- 120 a year, two per felling head. Each houses the bush of the tilt pivot in one side cheek.
- The bush is bronze, 35 mm bore, 39 mm outside, 25 mm long, pressed in. Grease reaches it through the pin.
- The cheek is 10 mm S355 plate, and the housing is welded into it.
- Outside the cheek, a lug turns past with 2.5 mm between the faces. A 2 mm thrust washer, 56 mm across, fills most of that gap.
- Inside the cheek there is 66 mm of free length before the next lug.
- Load: up to 43 kN across the axis, with slow swings through 100°.
- Both housings must line up across the finished frame.

With 43 kN on a 35 × 25 mm bush, the pressure is 49 MPa, which greased bronze takes at this speed. The housing only has to hold that bush and pass the load to the cheek.

I turn it from S355 hollow bar, 52 mm outside, which leaves a 6.5 mm wall round the 39 mm seat. The seat is finished after welding, because weld heat would pull a finished bore out of round and out of line.

Length is 28 mm, just enough to cover the bush. With the outer end flush with the cheek, the bush's middle lies 9 mm from the plate's middle. A longer housing reaching inward would move the load further off and twist the cheek more.

Both outer edges have a 3 mm chamfer. On the outside it holds the weld bead, which is dressed flush so the thrust washer can lie flat.

The part in build123d (millimetres):

```python
"""Tilt boss. Its outer weld lies in the chamfer and is dressed flush, for the lug runs there."""

import math
from build123d import *

BUSH_D = 39
LEAD = 1                                        # lead-in of pins and bores
TILT_BOSS_D, TILT_BOSS_L = 52, 28               # short, so that its bush lies near the cheek's plane


def outline(corners, plane=Plane.XY):
    """A polygon of corners (x, y) or (x, y, radius)."""
    with BuildSketch(plane) as sketch:
        with BuildLine():
            points, ends = [Vector(c[:2]) for c in corners], []
            for k, corner in enumerate(corners):
                a, b = ((points[j % len(points)] - points[k]).normalized() for j in (k - 1, k + 1))
                radius, half = (corner[2] if len(corner) > 2 else 0), math.radians(a.get_angle(b)) / 2
                ends.append([points[k] + way * radius / math.tan(half) for way in (a, b)])
                if radius:
                    ThreePointArc(ends[k][0], points[k] + (a + b).normalized() * radius * (1 / math.sin(half) - 1), ends[k][1])
            for k in range(len(points)):
                Line(ends[k - 1][1], ends[k][0])
        make_face()
    return sketch.sketch


def half_section(profile):
    """Corners (r, z) of a round piece."""
    return outline(profile, Plane.XZ)


def tube_profile(d, bore, length, edge=0.5):
    r, b = d / 2, bore / 2
    return [(b + LEAD / 2, 0), (r - edge, 0), (r, edge), (r, length - edge), (r - edge, length), (b + LEAD / 2, length), (b, length - LEAD / 2), (b, LEAD / 2)]


TILT_BOSS_PROFILE = tube_profile(TILT_BOSS_D, BUSH_D, TILT_BOSS_L, 3)

with BuildPart() as housing:
    revolve(half_section(TILT_BOSS_PROFILE), Axis.Z)

result = housing.part
```
